A knob moves a slider, tapped M6 × 1, over 17.5 mm and so sets the resistance of a hand grip. This part joins the two and must keep its place lengthwise. Take the outer face of the thrust washer as datum. The washer is 1.6 mm thick with a 6.4 mm bore; behind it comes a fixed collar with a 6.2 mm hole. A fixed plate, 0.91 mm thick with a 4.15 mm hole, lies from 35.1 to 36.0 mm. Behind the plate an M3 washer, 0.5 mm thick, is to be held, and a cross rivet limits the length to 40 mm. The knob is moulded round the outer end. The slider pulls inward with up to 360 N, sideways with about 260 N, and outward with about 1.1 kN if the knob is forced at the light stop. 200,000 a year.

Two opposite pulls need two shoulders, yet slider, collar and plate must pass over one end first. So the head is formed beforehand and the tip closed in assembly. Bolt steel 23MnB4 is extruded and headed, its thread and knurl are rolled, and it is zinc plated. It is left unhardened so that the tip can be peened.

The head, 9 × 6.5 mm, bears on the thrust washer and gives the knob its hold. The 6 mm shank narrows by a 1.5 mm long cone to a 4 mm journal, which turns in the plate. A 3.1 mm stud carries the M3 washer and is peened over it to 5 mm by 1.2 mm. That is wider than the plate's hole. At 1.1 kN the stud sees 1,100 / 7.55 = 146 MPa. Bending at the thread's root is estimated at 230 MPa, still to be tested. The journal leaves 0.4 mm of end play, so the screw does not bind. The tip ends at 38.1 mm, clear of the rivet.

CAD program (CadQuery, mm):

```python
"""Lead screw. As peened; with a tail, as it is headed."""

import cadquery as cq

BARREL_END = -54.7
SCREW_D = 6
SCREW_HEAD_D = 9
SCREW_HEAD_L = 6.5
WASHER_T = 1.6
JOURNAL_D = 4
END_PLAY = 0.4
STUD_D, PEEN_D, PEEN_H, TIP_WASHER_T = 3.1, 5, 1.2, 0.5
COLLAR_L = 5.3
LIGHT = -29.5
TAB_L = 6
SUPPORT_T = 0.91
COLLAR_X = BARREL_END - COLLAR_L
SUPPORT_X = LIGHT + TAB_L / 2
STUD_X = SUPPORT_X + SUPPORT_T + END_PLAY

SCREW_L = SUPPORT_X - END_PLAY - COLLAR_X + WASHER_T  # from the head to the journal
STUD_Z = STUD_X - COLLAR_X + WASHER_T
PEEN_Z = STUD_Z + TIP_WASHER_T
tail = 0

r, journal, stud = SCREW_D / 2, JOURNAL_D / 2, STUD_D / 2

head = (
    cq.Workplane("XY")
    .circle(SCREW_HEAD_D / 2)
    .extrude(-SCREW_HEAD_L)
    .faces("<Z").edges().fillet(0.5)
    .faces(">Z").edges().fillet(0.3)
)

shank = (
    cq.Workplane("XZ")
    .polyline([
        (0, 0), (r, 0), (r, SCREW_L - 1.5), (journal, SCREW_L), (journal, STUD_Z),
        (stud, STUD_Z), (stud, PEEN_Z), (0, PEEN_Z),
    ])
    .close()
    .revolve(360, (0, 0), (0, 1))
)

tip = (
    cq.Workplane("XY", origin=(0, 0, PEEN_Z))
    .circle(stud if tail else PEEN_D / 2)
    .extrude(tail or PEEN_H)
    .faces(">Z").edges().fillet(0.3 if tail else 0.8)
)

result = head.union(shank).union(tip)
```
